- Finger button at the front of a server drive carrier. Pressed rearward, it drives a catch sideways and so frees the handle.
- Datum: centre of the frame joint; x rearward, y left, z up; mm.
- Guide: bore 8.1 square with 2.55 corners, centre y 26.3, z 0, from x -13.7 to -12.3. Behind it a chamber, open rearward, y 21.6 to 31, z ±4.75, narrowing 0.6° a side toward the front.
- Carrier's face: x -15.8.
- Catch: two arms, |z| 2.7 to 4.6, each with a 35° ramp through x -8.2, y 26.6 that falls toward -y going rearward. It must move 1.2 toward +y; it has room for 2.
- Return spring: 2.9 bore, 3.6 outside, seated behind at x -0.12.
- A firm wall at x -0.12 (x 0 beyond y 28.3, open beyond 30.2 above z -2.9) can end the stroke; pushes reach 50 N.
- V-0; 300,000 a year.

The button must turn a push into a sideways move and survive a 50 N thumb. I mould it in PC-ABS V-0 in a two-plate tool, parted at its collar.

The head is 7.8 mm square, with 0.15 mm of play each side, and stands 0.3 mm proud of the face. An 8.9 mm collar behind it can't pass the bore, so the button goes in from the rear and is held there.

Two noses, above and below the spring, carry 35 degree ramps that match the catch's. A stroke of 2.8 mm moves the catch 2.8 x tan 35 = 2.0 mm; the 1.2 mm needed comes after 1.7 mm.

Two long legs run back from the collar. They keep the button straight in the chamber, and their ends meet the rear wall after 2.8 mm, over about 14 mm2, so 50 N gives 3.6 MPa. The left leg has wings that run on the chamber's roof and floor.

The head is cored from behind, with a 2.5 mm stem for the spring. A shallow ring marks the face.

CAD program (FreeCAD, mm):

```python
"""Button. A cup with a collar. Two long legs guide it in the chamber, and end its stroke on the firm wall behind."""

from math import cos, radians, sin, tan

import FreeCAD as App
import Part
from FreeCAD import Vector

DRAFT, GUIDE_DRAFT, PLAY, WALL = 1, 0.6, 0.2, 1.4
HALF = 7.5
GUIDE = -8.3
SHOULDER = -12.3
CHAMBER_YS = (21.6, 31)
SHEET = 0.12
BUTTON_X, BUTTON_Y, BUTTON_W, BUTTON_R = -16.1, sum(CHAMBER_YS) / 2, 7.8, 2.4
STROKE, RAMP = 2.8, 35  # the button's travel, and the angle of all the latch's ramps to it
RING_DS = (5.2, 6.6)
RING_DEEP = 0.3
COLLAR_W = 8.9
COLLAR_T = 1.1
LEG_T, LEG_HALF, WING_T = 2, 2.4, 1.2  # guide legs; the far one has wings that run on roof and floor
NOSE_X, NOSE_Y, NOSE_ZS, STEM_D = -7, 24.9, (2.9, 4.2), 2.5  # the two noses, and the spring's stem
CATCH_XS = (GUIDE + 0.1, -SHEET - 0.1)
RAMP_Y = 26.6
SLOPE = tan(radians(RAMP))
X_AXIS = Vector(1, 0, 0)


def outline(x, ys, zs, r=0):
    """A rectangle across X, with corner radius r."""
    (y0, y1), (z0, z1) = ys, zs
    if not r:
        corners = [(y1, z1), (y0, z1), (y0, z0), (y1, z0), (y1, z1)]
        return Part.makePolygon([Vector(x, y, z) for y, z in corners])
    centres = [(y1 - r, z1 - r), (y0 + r, z1 - r), (y0 + r, z0 + r), (y1 - r, z0 + r)]
    arcs = []
    for i, (y, z) in enumerate(centres):
        angles = [radians(90 * i + a) for a in (0, 45, 90)]
        arcs.append([Vector(x, y + r * cos(a), z + r * sin(a)) for a in angles])
    edges = []
    for arc, following in zip(arcs, arcs[1:] + arcs[:1]):
        edges.append(Part.Arc(*arc).toShape())
        edges.append(Part.LineSegment(arc[2], following[0]).toShape())
    return Part.Wire(edges)


def block(xs, ys, zs, r=0, taper=DRAFT):
    """A block with corner radius r. It narrows along X, from the first place given to the second."""
    start, end = xs
    inset = abs(end - start) * tan(radians(taper))
    narrow_ys = (ys[0] + inset, ys[1] - inset)
    narrow_zs = (zs[0] + inset, zs[1] - inset)
    narrow_r = r - inset if r else 0
    return Part.makeLoft([outline(start, ys, zs, r), outline(end, narrow_ys, narrow_zs, narrow_r)], True, True)


def about(middle, width):
    return middle - width / 2, middle + width / 2


def ramp_y(x):
    """The ramp on which button and catch meet, at rest."""
    return RAMP_Y - (x - CATCH_XS[0]) * SLOPE


collar, (near, far), floor = SHOULDER + COLLAR_T, about(BUTTON_Y, COLLAR_W), BUTTON_X + RING_DEEP + WALL

# Their ramps drive the catch aside; they meet it on the button's centre line.
profile = [
    Vector(collar, NOSE_Y - 0.1, -HALF),
    Vector(NOSE_X, NOSE_Y, -HALF),
    Vector(NOSE_X, ramp_y(NOSE_X), -HALF),
    Vector(collar, ramp_y(collar), -HALF),
]
noses = Part.Face(Part.makePolygon(profile + profile[:1])).extrude(Vector(0, 0, 2 * HALF))
tip = Vector(NOSE_X, ramp_y(NOSE_X), 0)
tip_edge = min(noses.Edges, key=lambda edge: edge.CenterOfMass.distanceToPoint(tip))
noses = noses.makeFillet(0.5, [tip_edge])
noses = noses.common(block((collar, 0), (near, far), about(0, 2 * NOSE_ZS[1])))
noses = noses.cut(block((0, collar), (near, far), about(0, 2 * NOSE_ZS[0] + PLAY)))

part = block((SHOULDER, BUTTON_X), about(BUTTON_Y, BUTTON_W), about(0, BUTTON_W), r=BUTTON_R)
front = min(part.Faces, key=lambda face: face.CenterOfMass.x)
part = part.makeFillet(0.3, front.Edges)
centre = Vector(BUTTON_X, BUTTON_Y, 0)
ring = Part.makeCylinder(RING_DS[1] / 2, RING_DEEP, centre, X_AXIS).cut(
    Part.makeCylinder(RING_DS[0] / 2, RING_DEEP, centre, X_AXIS)
)
part = part.cut(ring)

guide = dict(r=0.3, taper=GUIDE_DRAFT)
# The collar stops inside the wings, which form its far corners.
plate = block((SHOULDER, collar), (near, far), about(0, COLLAR_W), **guide).cut(
    Part.makeBox(
        2 * COLLAR_T, WING_T, 2 * COLLAR_W, Vector(SHOULDER - COLLAR_T / 2, far - WING_T / 2, -COLLAR_W)
    )
)
part = part.fuse(plate)
for ys in ((near, near + LEG_T), (far - LEG_T, far)):
    part = part.fuse(block((SHOULDER, -SHEET - STROKE), ys, (-LEG_HALF, LEG_HALF), **guide))
part = part.fuse(block((SHOULDER, -STROKE), (far - WING_T, far), about(0, COLLAR_W), **guide))

cup = block((collar, floor), about(BUTTON_Y, COLLAR_W - 2 * LEG_T), about(0, COLLAR_W - 2 * LEG_T), r=1)
stem_length = -floor - STROKE - 0.5
stem = Part.makeCone(
    STEM_D / 2,
    STEM_D / 2 - stem_length * tan(radians(GUIDE_DRAFT)),
    stem_length,
    Vector(floor, BUTTON_Y, 0),
    X_AXIS,
)

result = part.cut(cup).fuse([stem, *noses.Solids]).removeSplitter()
Part.show(result)
```
